- Carries the whole thrust of a clamp's toggle from the link to two guide rollers.
- Datum: the link's mid-plane, y = 0.
- Link: 4 thick, at 45 HRC; it must not turn or slide on the pin.
- Clevis ears: y = ±2.2 to ±4, hole 6.1, free to swing.
- Rollers: y = ±4.1 to ±9.9, 8.1 bore, each on 22 loose needles 1 x 5.8 that run straight on this pin. Their inner circle is 6.1, with 0.03 play.
- Load when holding: 5.7 kN from the link, half to each roller.
- Needles and rollers must be kept in from outside. The walls of the housing stand at y = ±11.15.
- One roller is on the pin when it is fitted, the other follows later.
- 1,500 a year.

With needles straight on its surface, the pin is their inner raceway: 100Cr6, hardened to 60 HRC and plunge ground to 6.07. The same size runs from head to spigot, so the pin passes the clevis freely and is pressed into the link with 0.02 interference.

Bending decides whether 6 mm is enough. Each roller pushes 2.86 kN at 7 mm from the middle and the link pushes back at about 1 mm, so the moment is 17 Nm and the stress 780 MPa. Hardened bearing steel bears that; soft steel would bend.

At one end a turned head, 9 wide and 0.9 thick, holds the first roller. At the other a head would stop the pin from entering the link. There a 4.2 spigot takes a loose M4 washer after the second roller, and the housing's wall, 0.25 mm beyond the spigot, keeps it on. Both shoulders stand 0.1 mm clear of the rollers.

The model, in build123d:

```python
"""Clevis pin."""

from build123d import *

PIN_RUN = 0.03
LEAD_IN = 0.3
SIDE_PLAY = 0.1
NEEDLE_L = 5.8
NEEDLE_BORE = 6.1
ROLLER_W = NEEDLE_L
CLEVIS_W = 8
ROLLER_Y = CLEVIS_W / 2 + SIDE_PLAY
CLEVIS_PIN_D = NEEDLE_BORE - PIN_RUN
PIN_SHOULDER_Y = ROLLER_Y + ROLLER_W + SIDE_PLAY
PIN_HEAD_D = 9
PIN_HEAD_H = 0.9
PIN_SPIGOT_D = 4.2
CLEVIS_PIN_L = 2 * (PIN_SHOULDER_Y + PIN_HEAD_H)


def rounded_polygon(corners):
    """A face through corners (x, y) or (x, y, radius)."""
    with BuildSketch(mode=Mode.PRIVATE) as sketch:
        Polygon(*[c[:2] for c in corners], align=None)
        for x, y, radius in (c for c in corners if len(c) == 3):
            fillet(sketch.vertices().sort_by_distance((x, y, 0))[0], radius)
    face = sketch.face()
    return face if face.normal_at().Z > 0 else -face


def clevis_pin_profile():
    """From the spigot to the head; z = 0 is the middle of the link."""
    r, head, spigot, y, end, c = CLEVIS_PIN_D / 2, PIN_HEAD_D / 2, PIN_SPIGOT_D / 2, PIN_SHOULDER_Y, CLEVIS_PIN_L / 2, LEAD_IN
    return [(spigot - c / 2, -end), (spigot, c / 2 - end), (spigot, -y), (r - c, -y), (r, c - y), (r, y), (head, y), (head, end - c), (head - c, end)]


profile = [(0, -CLEVIS_PIN_L / 2), *clevis_pin_profile(), (0, CLEVIS_PIN_L / 2)]
axis = Axis.Z

with BuildPart() as piece:
    with BuildSketch(Plane.XZ if axis == Axis.Z else Plane.XY) as section:
        add(rounded_polygon(profile))
    revolve(section.sketch, axis)

result = piece.part
```
